One bar has to serve in three places in a robot, 120,000 a year. Two carry the tail's bump feelers. Measured from the robot's centreline, such a bar starts in a post's round hole (8.1 to 15.9 mm), passes a brick at 28 mm, is keyed in a switch from 56.1 to 71.9 mm, and holds the feeler's connector at 84 mm and a collar that ends at 91.9 mm. A marker fills the space inside 8.1 mm. The third bar ties two beams at 28 mm to either side of its middle, with collars out to 39.9 mm. Round holes are 4.95 mm; cross holes are 4.73 mm over 1.84 mm ribs. A bump pushes with up to 6 N at the connector, 24 mm below the bar.

Both places are met by a bar of 79.8 mm: it reaches from 12.1 to 91.9 mm at the tail, and 39.9 mm to either side as the tie. It stays 4 mm clear of the marker.

The section is a cross, 4.75 mm over ribs of 1.86 mm. It passes the round holes with 0.2 mm to spare and is 0.02 mm tight in the cross holes, which key it.

A bump bends the bar by 6 × 12 = 72 N mm beside the switch, or 10 MPa on a section modulus of 7.1 mm³. It also twists it by 6 × 24 = 144 N mm, about 16 MPa of shear. Moulded acetal carries both, and its slippery surface helps collars slide on by hand.

Both ends have a 0.4 mm chamfer to find the next hole.

The part in build123d (millimetres):

```python
"""Axle 10, along z about its own middle, which at the tail lies 52 mm from the robot's centreline."""

from build123d import *

PITCH = 8
PLAY = 0.1
AXLE_D, AXLE_RIB, AXLE_LEAD = 4.75, 1.86, 0.4
CROSS_D = AXLE_D - 0.02
CROSS_RIB = AXLE_RIB - 0.02


def cross(d=CROSS_D, rib=CROSS_RIB):
    with BuildSketch() as section:
        Rectangle(d + 1, rib)
        Rectangle(rib, d + 1)
        Circle(d / 2, mode=Mode.INTERSECT)
    return section.sketch


def turned(points):
    """A body of revolution about z from (radius, z) corners."""
    with BuildPart() as body:
        with BuildSketch(Plane.XZ):
            Polygon(*points, align=None)
        revolve(axis=Axis.Z)
    return body.part


def shaft(z0, z1, lead=(AXLE_LEAD, AXLE_LEAD)):
    """A length of cross axle along z with chamfered ends."""
    r = AXLE_D / 2
    low = [(r - lead[0], z0), (r + 0.1, z0 + lead[0] + 0.1)] if lead[0] else [(r + 0.1, z0)]
    high = [(r + 0.1, z1 - lead[1] - 0.1), (r - lead[1], z1)] if lead[1] else [(r + 0.1, z1)]
    with BuildPart() as bar:
        extrude(Plane.XY.offset(z0) * cross(AXLE_D, AXLE_RIB), amount=z1 - z0)
        add(turned([(0, z0), *low, *high, (0, z1)]), mode=Mode.INTERSECT)
    return bar.part


studs = 10

result = shaft(PLAY - studs * PITCH / 2, studs * PITCH / 2 - PLAY)
```
